Three of these lock a busbar adapter behind its lowest copper bar, one in each of three neighbouring poles at 27 mm pitch. They must move down together when one is levered.

From the pole's left face (x), lower edge (z), and y toward the bar:
- Bar: lower edge z = 19, back face y = 22. It arrives from behind and must push the latch down itself.
- Housing wall: y = 20.8 to 22.3, notched from x = 18.15 to 25.4 down to z = 8.5; a lip above the inside at z = 14.5.
- Spring: 3.6 mm coil at x = 12.2, y = 18.7, top at z = 12.4, 4 to 9 N.
- Clip-on spacer for thinner bars: grips a post y = 18.7 to 20.55, top z = 17.5, with a step at z = 11.
- Tool: a 0.8 x 4 mm screwdriver under the housing.

Travel is 4 mm. A tug loads each latch with 19 N away from the wall. Room behind ends at y = 32. Yearly need: 60,000.

The latch straddles the housing wall: catch outside, leg and spring ear inside, joined by a bridge through the notch. The bridge's underside is at z = 12.5, so it meets the notch's floor after exactly 4 mm. The lip stops the leg on the way up.

The catch stands 2.5 mm above the bar's lower edge and 0.7 mm behind its back face. Pressed down, it clears the bar by 1.5 mm. Its back is a ramp that starts 0.7 mm below the bar's edge. With 19 N acting 6.5 mm above the bridge's middle, the 6.75 x 2.5 mm section sees about 18 MPa, well within PA6-GF30 V0.

A tongue reaches 15 mm into the next pole, where it fits the pocket in that latch's left side, so all three move as one. A tab hangs under the housing with a 2.6 mm gap for the screwdriver.

It is injection moulded and drawn along x; the pocket also cores the thick part.

CAD program (CadQuery, mm):

```python
"""Latch. Straddles the back wall of the lowest lug; its tongue lies in the next latch. A screwdriver levers the middle tab down and opens all three."""

from math import radians, tan
import cadquery as cq

PITCH = 27
WALL, RIB, SIDE, COVER_T = 1.5, 1.2, 2, 1.6
DRAFT, PLAY, FIT, ROOT = 0.5, 0.25, 0.1, 0.6    # FIT: the play of what locates; ROOT: the radius of moulded inside corners
MID, SPLIT = PITCH / 2, PITCH - COVER_T
LEAN = (SPLIT - MID) * tan(radians(DRAFT))      # what the draft takes from a pocket at the middle of a pole
BAR_W = 12
BAR_THICK = 10
SEAT_Y, SEAT_TOP, LUG_Y, LUG_TOP = 12, 31, 22.3, 16
BAR_Z = SEAT_TOP - BAR_W
RAMP_Y = 17
HEAD_Y = 28.5
LIP_Z = LUG_TOP - WALL
LATCH_Y, LATCH_BACK, LATCH_TOP = LUG_Y + FIT, 27.6, 15.4
CATCH_X, CATCH_H, CATCH_PLAY, LATCH_TRAVEL, LATCH_SILL = 18.4, 2.5, 0.7, 4, 8.5
CATCH_Y, CATCH_TOP = SEAT_Y + BAR_THICK + CATCH_PLAY, BAR_Z + CATCH_H
SADDLE_Y, SADDLE_Z, SADDLE_TOP, SADDLE_STEP = (18.7, 20.55), 15, 17.5, 11           # where the latch's spacer sits and hooks
TONGUE_L, TONGUE_PLAY = 15, 0.03                # the draft widens this play to 0.1 a side
TAB_Y, TAB_GAP, TAB_T = 15, 2.6, 2              # the gap takes a screwdriver 0.8 x 4, ISO 2380
BARB = 0.7
SPRING_Z = WALL + LEAN
LATCH_AT = (12.2, 18.7)
LATCH_SPRING = dict(wire=0.45, outer=3.6, active_coils=9, free_length=13.8, fitted_length=10.8)
LATCH_ROOM = LATCH_SPRING["outer"] / 2 + PLAY


def outline(x, inset, corners):
    """A polygon at x, anticlockwise, with its sides moved in by the inset; a third number rounds its corner."""
    path = []
    for i, (u, v, *radius) in enumerate(corners):
        corner = cq.Vector(u, v)
        a = (corner - cq.Vector(*corners[i - 1][:2])).normalized()
        b = (cq.Vector(*corners[(i + 1) % len(corners)][:2]) - corner).normalized()
        turn = a.cross(b).z
        tip = corner + (b - a) * (inset / turn)
        if radius:
            r = radius[0] - inset if turn > 0 else radius[0] + inset
            centre = tip + (b - a) * (r / abs(turn))
            reach = r * abs(turn) / (1 + a.dot(b))
            path.append((tip - a * reach, centre + (tip - centre).normalized() * r, tip + b * reach))
        else:
            path.append((tip,))

    start = path[-1][-1]
    wire = cq.Workplane("YZ", origin=(x, 0, 0)).moveTo(start.x, start.y)
    for first, *arc in path:
        wire = wire.lineTo(first.x, first.y)
        if arc:
            wire = wire.threePointArc(*arc)
    return wire.close().val()


def span(u0, u1, v0, v1, *radius):
    return [(u0, v0, *radius), (u1, v0, *radius), (u1, v1, *radius), (u0, v1, *radius)]


def sideways(x0, x1, corners):
    """A prism that has its full size at x0 and narrows by the draft."""
    inset = abs(x1 - x0) * tan(radians(DRAFT))
    return cq.Solid.makeLoft([outline(x0, 0, corners), outline(x1, inset, corners)], True)


(leg_y, leg_back), leg_z, bridge = SADDLE_Y, WALL + LATCH_TRAVEL + PLAY, LATCH_SILL + LATCH_TRAVEL
y0, y1, z0, z1 = LATCH_Y + RIB, LATCH_BACK - RIB, WALL, LATCH_TOP - WALL
plate, sole = y1 - PLAY, -TAB_GAP - TAB_T

latch = cq.Workplane(obj=sideways(
    CATCH_X, 0, [(LATCH_Y, PLAY), (LATCH_BACK, PLAY, 1), (LATCH_BACK, LATCH_TOP, 1), (LATCH_Y, LATCH_TOP)]))
latch = latch.cut(sideways(0, CATCH_X - WALL, span(y0, y1, z0, z1, ROOT)))

# Catch with a lead-in and one face, for 10 mm bars, and the saddle for its spacer
latch = latch.union(sideways(CATCH_X, SPLIT - PLAY, [
    (LATCH_Y, PLAY), (plate, PLAY), (plate, z1), (HEAD_Y, LATCH_TOP), (HEAD_Y, BAR_Z - CATCH_PLAY), (CATCH_Y + 0.5, CATCH_TOP), (CATCH_Y, CATCH_TOP),
    (CATCH_Y, SADDLE_Z), (leg_back, SADDLE_Z), (leg_back, SADDLE_TOP, ROOT), (leg_y, SADDLE_TOP, ROOT), (leg_y, SADDLE_STEP),
    (leg_y + BARB, SADDLE_STEP - PLAY), (leg_y + BARB, leg_z), (leg_back, leg_z), (leg_back, bridge), (LATCH_Y, bridge)]))
latch = latch.cut(sideways(SPLIT - PLAY, CATCH_X + WALL, span(CATCH_Y + SIDE, HEAD_Y - WALL, LUG_TOP, BAR_Z - RIB, ROOT)))

# Inner leg, spring ear, tongue, and the tab under the lug with a lead-in for the blade
latch = (
    latch
    .union(sideways(CATCH_X, LATCH_AT[0] + LATCH_ROOM, span(leg_y, leg_back, leg_z, LIP_Z - LEAN)))
    .union(sideways(CATCH_X, LATCH_AT[0] - LATCH_SPRING["outer"] / 2,
                    span(leg_y - LATCH_SPRING["outer"] / 2, leg_back, SPRING_Z + LATCH_SPRING["fitted_length"] - LEAN / 2, LIP_Z - LEAN)))
    .union(sideways(CATCH_X, PITCH + TONGUE_L, span(y0 + TONGUE_PLAY, y1 - TONGUE_PLAY, z0 + TONGUE_PLAY, z1 - TONGUE_PLAY, ROOT)))
    .union(sideways(CATCH_X, PITCH - CATCH_X, [(LATCH_Y, 1), (LATCH_Y, -TAB_GAP, ROOT), (RAMP_Y, -TAB_GAP), (TAB_Y, sole + 1), (TAB_Y, sole),
                                               (LATCH_Y + TAB_T, sole, TAB_T), (LATCH_Y + TAB_T, 1)]))
)

result = latch
```
